Where two carbon tubes leave the port side of a flying-boat drone's hull, a fairing needs a fixed inner end that seals to the curved deck. From the hull's centreline, stem and keel, the 25 mm tubes run sideways at y 640 and 760, z 223. The fairing's two 1.05 mm skins end at x 124; their outline is 35 thick and runs from y 622 to 846, round in front and sharp behind. They are held from above and below by 2.9 mm tapping screws at x 147, y 660. The deck slopes across this end, from x 119 at z 205 to x 74 at z 240 by the front tube and x 68 by the rear one. Its opening for the tubes and leads runs from y 625 to 779 and from z 209 to 239. Motor leads pass between the tubes. Air load on the fairing is about 50 N, with spray and sun. Twenty a year.

One end must follow a doubly curved deck and the other a wing-like outline, and only 20 are needed, so it is printed in PETG without a tool.

The outer wall is 3 thick and continues the skins' outline to the deck. Its edge is squared off all along the deck, so that it nowhere runs out to a feather. Only the inner half of the upper wall still follows the deck, 0.15 clear for adhesive, and between the tubes most of that half lies over the opening, so that the adhesive holds on a strip about 1 wide at most; in front and below, the edge stands 0.5 to about 4 off the deck, measured along the tubes. The groove left all round is filled with sealant, which makes the seal.

Outboard, a 12 mm spigot sits 1.2 inside the outline and takes both skins. Two sockets, 25.3 in bore and 16 long, are bonded to the tubes and carry the 50 N. Between them the collar stays open for the leads. A post 10 wide stands between the skins at y 660, with 2.4 mm pilot holes, so the screws bite into the post rather than the thin skins.

The model, in CadQuery:

```python
"""Port stub root."""

import math
import cadquery as cq

BOND = 0.15  # bond line on the free side of a formed skin; methacrylate fills it, up to 1 where the sheet has thinned
SEAM_Z, HULL_END = 158, 1360
DECK_FULL = 2.3
DECK_DRAFT = 2
HULL_PLAN = [(0, 7, 168), (14, 19, 176), (40, 40, 190), (80, 64, 207), (145, 90, 228), (230, 112, 243), (370, 128, 252), (560, 133, 253),
             (810, 133, 248), (1000, 119, 239), (1150, 88, 225), (1270, 45, 204), (1330, 21, 187), (HULL_END, 10, 174)]
TUBES_Y = (640, 760)
TUBE_Z = 223
TUBE_D = 25
STUB_R, STUB_ARC, STUB_END, STUB_WALL, STUB_SKIN_X = 17.5, 290, 846, 3, (124, 397)
STUB_SCREW_Y = 660
STUB_SCREW_IN = 23
STUB_POST = 10
SKIN = 1.05
EDGE = 1.3  # half of a trailing edge, which is two skins thick
SPIGOT = 12
SKIN_GAP = SKIN + BOND


def curve(rows, s):
    """The sizes of a table at s, on smooth curves that never overshoot its rows."""
    rates = [[(v - u) / (b[0] - a[0]) for u, v in zip(a[1:], b[1:])] for a, b in zip(rows, rows[1:])]
    slopes = [rates[0], *([2 * p * q / (p + q) if p * q > 0 else 0 for p, q in zip(a, b)] for a, b in zip(rates, rates[1:])), rates[-1]]
    k = max(min(sum(r[0] <= s for r in rows), len(rows) - 1) - 1, 0)
    h = rows[k + 1][0] - rows[k][0]
    t = (s - rows[k][0]) / h
    return [(1 + 2 * t) * (1 - t) ** 2 * a + t * (1 - t) ** 2 * h * p + t * t * (3 - 2 * t) * b + t * t * (t - 1) * h * q
            for a, b, p, q in zip(rows[k][1:], rows[k + 1][1:], slopes[k], slopes[k + 1])]


def steps(a, b, n):
    return [a + (b - a) * i / n for i in range(n + 1)]


def inset(line, s, t, wall):
    """The point t of a skin's section at s, moved in by wall, square to the skin."""
    u, v = line(s, t)
    du, dv = (b - a for a, b in zip(line(s, t - 0.001), line(s, t + 0.001)))
    nu, nv = -dv / math.hypot(du, dv), du / math.hypot(du, dv)
    lean = sum((b - a) * n for a, b, n in zip(line(s - 0.5, t), line(s + 0.5, t), (nu, nv)))
    return u + nu * wall * math.hypot(1, lean), v + nv * wall * math.hypot(1, lean)


def spline(points):
    return cq.Edge.makeSpline([cq.Vector(*p) for p in points], parameters=list(range(len(points))))


def shut(points):
    """A smooth line through points, closed by a straight one."""
    return cq.Wire.assembleEdges([spline(points), cq.Edge.makeLine(cq.Vector(*points[-1]), cq.Vector(*points[0]))])


def deck_line(y, t):
    beam, top = curve(HULL_PLAN, y)
    c, s = math.cos(t), math.sin(t)
    r = (abs(c) ** DECK_FULL + abs(s) ** DECK_FULL) ** (-1 / DECK_FULL)
    rise = (top - SEAM_Z) * r * s
    return (beam - rise * math.tan(math.radians(DECK_DRAFT))) * r * c, SEAM_Z + rise


def deck_x(y, z):
    beam, top = curve(HULL_PLAN, y)
    return (beam - (z - SEAM_Z) * math.tan(math.radians(DECK_DRAFT))) * (1 - ((z - SEAM_Z) / (top - SEAM_Z)) ** DECK_FULL) ** (1 / DECK_FULL)


def deck_points(y, wall, start):
    return [(x, y, z) for x, z in (inset(deck_line, y, t, wall) for t in steps(start, math.pi - start, 20))]


def deck_patch(y0, y1, wall):
    """A solid length of the deck, wall under its surface."""
    return cq.Solid.makeLoft([shut(deck_points(y, wall, 0.1)) for y in steps(y0, y1, 8)])


def stub_section(x, wall=0):
    """The outline of a stub wing at x, moved in by wall."""
    front, turn, r, edge = TUBES_Y[0], TUBES_Y[1] - 10, STUB_R - wall, wall / 2 or EDGE
    arc = STUB_ARC - wall
    back = turn + math.sqrt(arc ** 2 - (STUB_ARC - STUB_R + edge) ** 2)
    a = math.asin((back - turn) / arc) / 2
    mid_y, mid_z = turn + arc * math.sin(a), r - arc + arc * math.cos(a)
    return (
        cq.Workplane("YZ", origin=(x, 0, TUBE_Z))
        .moveTo(front, -r)
        .threePointArc((front - r, 0), (front, r))
        .lineTo(turn, r)
        .threePointArc((mid_y, mid_z), (back, edge))
        .lineTo(back, -edge)
        .threePointArc((mid_y, -mid_z), (turn, -r))
        .close()
    )


def stub_sleeve(x, wall, amount):
    """A length of hollow stub wing with sockets for the tubes."""
    tubes = cq.Workplane("YZ", origin=(x, 0, TUBE_Z)).pushPoints([(y, 0) for y in TUBES_Y])
    return (
        stub_section(x, wall).extrude(amount)
        .cut(stub_section(x, STUB_WALL).extrude(amount))
        .union(tubes.circle(TUBE_D / 2 + 2.6).extrude(amount))
        .cut(tubes.circle(TUBE_D / 2 + 0.15).extrude(amount))
    )


def stub_collar(x, length):
    """One end of a stub wing: a spigot for the skins that end at x, a post for their screws, and sockets for the tubes."""
    inward = -math.copysign(1, length)
    post = (
        cq.Workplane("YZ", origin=(x + inward * SPIGOT / 2, STUB_SCREW_Y, TUBE_Z))
        .rect(STUB_POST, 2 * (STUB_R - SKIN_GAP))
        .extrude(inward * (STUB_SCREW_IN + STUB_POST / 2 - SPIGOT / 2))
    )
    part = stub_sleeve(x, 0, length).union(stub_sleeve(x, SKIN_GAP, inward * SPIGOT)).union(post)
    for k in (1, -1):
        screw = cq.Workplane("XY", origin=(x + inward * STUB_SCREW_IN, STUB_SCREW_Y, TUBE_Z + k * STUB_R))
        part = part.cut(screw.circle(1.2).extrude(-k * 11))
    return part


def root_trim(side):
    """Squares off the upper (1) or lower (-1) wall of a stub wing all along the deck, so that it doesn't run out to a feather."""
    spots = [(TUBES_Y[0] - STUB_R * math.cos(a), STUB_R * math.sin(a), -math.cos(a), math.sin(a)) for a in steps(0, math.pi / 2, 6)]
    spots += [(y, STUB_R - STUB_ARC + math.sqrt(STUB_ARC ** 2 - max(y - TUBES_Y[1] + 10, 0) ** 2), 0, 1) for y in steps(TUBES_Y[0] + 36, STUB_END + 1, 9)]
    sections = []
    for y, half, ny, nz in spots:
        land, depth = 1.3 * (side > 0), STUB_WALL + 1 if ny else min(STUB_WALL + 1, half + 0.5)
        x = deck_x(y - land * ny, TUBE_Z + side * (half - land * nz)) + 0.5
        corners = [(40, 2), (x, 2), (x, -depth), (40, -depth)]
        sections.append(cq.Wire.makePolygon([cq.Vector(u, y + v * ny, TUBE_Z + side * (half + v * nz)) for u, v in corners], close=True))
    return cq.Solid.makeLoft(sections, True)


def make_port_stub_root():
    return (
        stub_collar(STUB_SKIN_X[0], -70)
        .cut(stub_section(STUB_SKIN_X[0] - 4, STUB_WALL).extrude(-70))
        .cut(cq.Workplane(obj=root_trim(1)))
        .cut(cq.Workplane(obj=root_trim(-1)))
        .cut(cq.Workplane(obj=deck_patch(TUBES_Y[0] - 40, STUB_END + 20, -BOND)))
    )


result = make_port_stub_root()
```
